- One of the two short sides of a rectangular frame that carries a round suction plate on a coil lifter. The plate tips from flat to upright.
- The long sides are 40 × 40 × 3 mm steel tubes, 410 mm apart between centrelines. Corners should be closed and flush.
- The suction plate lies against the frame's underside and has an M8 thread, 13.5 mm deep, at the middle of this side.
- The screw is M8 × 16 with a 16 mm washer, 1.6 mm thick, and is put in from the open side of the frame, away from the plate.
- Load at that screw: about 0.3 kN, away from the plate or along it.
- 120 a year.

Using the same 40 × 40 × 3 mm S355 tube as the long sides lets the corners meet in plain 45° mitres, which close the tube ends without caps. Saw cuts give the whole shape, apart from the screw's two holes. The piece is 450 mm long outside and 370 mm inside, which puts the neighbours' centrelines 410 mm apart.

The load is small: 0.3 kN at mid-span bends the tube to less than 10 MPa. What matters is how the screw clamps. Through both walls it would have to be over 50 mm long, and tightening would squeeze the tube. Instead, the wall away from the plate has an 18 mm hole, which lets head and washer drop through, and they bear on the wall that touches the plate. That wall has a 9 mm hole. The short M8 × 16 screw then reaches 11 mm into the plate, short of the thread's end.

The model, in build123d:

```python
"""Carrier stile."""

from functools import cache
from build123d import *

CLEAR = {5: 5.5, 6: 6.6, 8: 9, 10: 11, 12: 13.5, 16: 17.5, 20: 22}
FRAME = (450, 640)
FRAME_TUBE = (40, 40, 3)
SCREW_WAY = 18
SIDES = (-1, 1)


def hollow_section(plane, w, h, wall):
    """EN 10219 rectangular tube."""
    with BuildSketch(plane) as sketch:
        RectangleRounded(w, h, 2 * wall)
        RectangleRounded(w - 2 * wall, h - 2 * wall, wall, mode=Mode.SUBTRACT)
    return sketch.sketch


def holes(d, places, deep=200):
    """Holes along z, deep to each side of their places."""
    with Locations(*places):
        Cylinder(d / 2, 2 * deep, mode=Mode.SUBTRACT)


def frame_tube(long, screws):
    w = FRAME_TUBE[0]
    with BuildPart() as part:
        extrude(hollow_section(Plane.YZ, *FRAME_TUBE), long / 2, both=True)
        for s in SIDES:
            split(bisect_by=Plane((s * (long - w) / 2, 0, 0), z_dir=(-s, -1, 0)))
        holes(CLEAR[8], [(x, 0) for x in screws])
        holes(SCREW_WAY, [(x, 0, FRAME_TUBE[1] / 2) for x in screws], 10)  # the screws bear on the lower wall
    return part.part


@cache
def make_carrier_stile():
    return frame_tube(FRAME[0], [0])


result = make_carrier_stile()
```
